- The edge that smooths joint compound on a wall, at least 300 mm wide, without cutting the paper tape.
- It sits in a downward-facing groove of a springy brass bar: 1.7 mm wide, 2.3 mm deep, 309 mm long, arched upward at the middle to a radius of 7.8 m. The edge must stand about 0.5 mm out of the groove, and bend with the bar when a dial presses the arch flatter, down to about straight.
- Two 4-40 screws, 151.7 mm either side of the middle, bear on its back and push it out as it wears.
- It must stay in when the box is lifted off the wall, yet come out by hand on site.
- The wall presses it with up to about 110 N, mostly at its ends.
- Gritty, wet compound. 2,000 a year, plus spares.

A wearing edge should be cheap to replace, so I cut it from edge-rolled stainless 301 spring strip, 1.6 × 2.8 mm. The section leaves 0.1 mm of play in the groove and 0.5 mm standing out. Its edges are rounded by 0.2 mm, so along its length it smooths and does not cut. On an arched edge the lower corners of the cut ends take the wall's push, up to about 55 N each. Left square, they could score the tape, so they are rounded by 0.5 mm when the strip is cut. That leaves 304 mm of edge.

At 305 mm it covers the coat and reaches under both screws, which carry the wall's push at the ends. The strip is cambered to the groove's arc, so it lies there without straining the bar. When the dial presses the bar straight, the strip follows for about 0.7 N at each end.

Nothing clamps it. A slight kink 50 mm from each end, about 2° before fitting, springs it against the groove's flanks. In place the ends lie only 0.1 mm across. The price is that the ends move first when the screws are turned, and the middle may need drawing out by hand.

The model, in CadQuery:

```python
"""Blade. An edge-rolled trowel strip that smooths and does not cut, cambered to its groove. A kink near each end springs it against the flanks; it is drawn as fitted, with the kinks pressed nearly straight."""

import cadquery as cq

SHEET = 1.2  # SHEET, HALF and SHOE_WEB only add up to the arch's half span
HALF = 142.5
SHOE_WEB = 4.2
CROWN, CROWN_HALF = 1.4, HALF + SHOE_WEB + SHEET  # the arch's rise over a chord of twice CROWN_HALF
CROWN_R = CROWN_HALF ** 2 / (2 * CROWN)
BLADE_L = 305
BLADE_T = 1.6
BLADE_H = 2.8
BLADE_EDGE = 0.2
BLADE_END = 0.5  # rounds the lower corners of the cut ends
BLADE_PLAY = 0.1
BLADE_KINK_L = 50
BLADE_LINE = [(-BLADE_PLAY / 2, -BLADE_L / 2 - BLADE_END), (BLADE_PLAY / 2, BLADE_KINK_L - BLADE_L / 2),
              (BLADE_PLAY / 2, BLADE_L / 2 - BLADE_KINK_L), (-BLADE_PLAY / 2, BLADE_L / 2 + BLADE_END)]  # drawn long, and cut to BLADE_L below


def arch(y):
    """The height of the section's middle at y; it is zero at CROWN_HALF."""
    return CROWN - y ** 2 / (2 * CROWN_R)


section = cq.Sketch().rect(BLADE_T, BLADE_H).vertices().fillet(BLADE_EDGE).reset()

result = cq.Workplane("XY")
for start, end in zip(BLADE_LINE, BLADE_LINE[1:]):
    middle = [(a + b) / 2 for a, b in zip(start, end)]
    sections = [section.moved(cq.Location(cq.Vector(x, arch(y), -y))) for x, y in (start, middle, end)]
    result = result.union(cq.Workplane("XZ").placeSketch(*sections).loft())

low = arch(BLADE_L / 2 - 2 * BLADE_END) - BLADE_H / 2  # the arched edge runs level into the rounded corners
cut = cq.Workplane("XY", origin=(0, 0, low + BLADE_H)).box(2 * BLADE_T, BLADE_L, 2 * BLADE_H)
result = result.intersect(cut.faces("<Z").edges("|X").fillet(BLADE_END))
```
